- One half of the joint between a drone's leg strut and its skid. It closes over the two tubes once they lie in the other half.
- Datum: the skid's axis below the strut, in the plane of both tubes, where the halves meet.
- The skid tube is 16 mm across and runs through. The strut is 21.8 mm outside and 20 mm inside, leans 15.7° toward the nose and ends 18 mm from the datum.
- The other half has 2.4 mm pilot holes at 24.5 mm toward the nose, 16 mm up, and at 15 mm toward the tail, 17 mm up.
- A hard landing puts 235 N along the strut and 122 N across it, shared between the halves.
- The joint is never opened.
- Wet grass, grit, -20 to 50 °C. 20,000 a year.

Parting the joint in the plane of both tubes lets each half leave a simple two-plate mould with no slides, though the tubes cross at a slant. Glass-filled nylon is tough on cold ground and bonds well enough when screws hold it while the glue sets.

The half-bores are 16.1 and 21.9 mm, which leaves a thin glue line. They grip the skid over 71 mm and the strut over 39 mm. The strut's end stands on a full shoulder, where 235 N over the tube's 59 mm² gives 4 MPa. The load across it presses the 39 mm grip with less than 1 MPa.

The walls round the tubes are 2 to 2.5 mm thick, and thicken to 3.9 mm under the strut's end. Gussets fill the corners between the tubes, and the outside hollows are rounded by 1.2 mm.

Two bosses in the gussets have 3.2 mm clearance holes over the other half's pilot holes. They are only 3 mm high, so a 9.5 mm tapping screw keeps 6.5 mm of thread.

The model, in CadQuery:

```python
"""Skid tee cover. The origin is the datum; -X points to the nose, +Y up toward the strut, and the cover lies on the +Z side of the parting plane."""

import math
import cadquery as cq

TUBE_D = 21.8
SPLAY, RAKE = 22, 17
SKID_D = 16
TEE_L, TEE_H, TEE_SEAT = 72, 58, 18
TEE_SCREWS, TEE_BOSS, TEE_FILLET = [(-24.5, 16), (15, 17)], 3, 1.2


def sin(degrees):
    return math.sin(math.radians(degrees))


def cos(degrees):
    return math.cos(math.radians(degrees))


def outline(corners, z, radius):
    """A polygon with rounded corners at height z."""
    wire = cq.Wire.makePolygon([cq.Vector(x, y, z) for x, y in corners], close=True)
    face = cq.Face.makeFromWires(wire)
    return face.fillet2D(radius, face.Vertices()).outerWire()


TEE_LEAN = math.degrees(math.asin(cos(SPLAY) * sin(RAKE)))


def drawn_in(corners, depth):
    """The counterclockwise outline (x, y) moved inward by depth, rounded to 0.01 mm."""
    spots = [cq.Vector(x, y, 0) for x, y in corners]
    moved = []
    for before, here, after in zip(spots[-1:] + spots, spots, spots[1:] + spots[:1]):
        a, b = (here - before).normalized(), (after - here).normalized()
        spot = here + cq.Vector(0, 0, 1).cross(a + b) * (depth / (1 + a.dot(b)))
        # the rounding keeps the drafted sides ruled surfaces, which the fillets need to close their corners
        moved.append((round(spot.x, 2), round(spot.y, 2)))
    return moved


def drafted(corners, height, draft, radius):
    """An outline on the parting plane z = 0, drawn up to height with draft."""
    depth = height * sin(draft)
    sections = [outline(corners, 0, radius), outline(drawn_in(corners, depth), height, radius - depth)]
    return cq.Workplane(obj=cq.Solid.makeLoft(sections, True))


def tee_axis(length):
    return (-length * sin(TEE_LEAN), length * cos(TEE_LEAN), 0)


def round_strut(profile, angle=360):
    """Revolves (radius, height) corners about the leaning strut axis, starting toward +Z."""
    return (
        cq.Workplane("XY")
        .transformed(rotate=(0, 0, TEE_LEAN))
        .polyline(profile)
        .close()
        .revolve(angle, (0, 0, 0), (0, -1, 0))
    )


def tee_room():
    strut = round_strut([(0, 2), (7, 2), (9.8, TEE_SEAT - 0.1), (TUBE_D / 2 + 0.05, TEE_SEAT), (TUBE_D / 2 + 0.05, TEE_H), (0, TEE_H)])
    skid = cq.Workplane("YZ").circle((SKID_D + 0.1) / 2).extrude(TEE_L / 2, both=True)
    return strut.union(skid)


def make_skid_tee_cover(boss=TEE_BOSS, bore=3.2):
    """Half of the tee that is bonded and screwed round strut and skid."""
    r, half, socket = SKID_D / 2, TEE_L / 2, TUBE_D / 2
    top = tee_axis(TEE_H - 10)

    skid = (
        cq.Workplane("XY")
        .polyline([(-half, 0), (0.8 - half, r + 2), (0, r + 2.6), (half - 0.8, r + 2), (half, 0)])
        .close()
        .revolve(180, (0, 0, 0), (1, 0, 0))
    )
    strut = round_strut([(0, 2), (9, 2), (socket + 2.5, TEE_SEAT - 2), (socket + 2.1, TEE_H - 1), (0, TEE_H)], 180)
    gussets = drafted([(3 - half, r), (half - 3, r), (top[0] + 11, top[1] + 3), (top[0] - 11, top[1] - 3)], 1.8, 2, 0.5)

    # the curves where skid, strut and gussets meet are the inside corners
    tee = skid.union(strut).union(gussets).edges("not(%LINE or %CIRCLE)").fillet(TEE_FILLET)

    posts = (
        cq.Workplane("XY")
        .pushPoints(TEE_SCREWS)
        .circle(6.8 / 2)
        .extrude(boss, taper=math.degrees(math.atan(1 / 50)))
    )
    holes = cq.Workplane("XY").pushPoints(TEE_SCREWS).circle(bore / 2).extrude(boss)
    return tee.cut(tee_room()).union(posts).cut(holes)


result = make_skid_tee_cover()
```
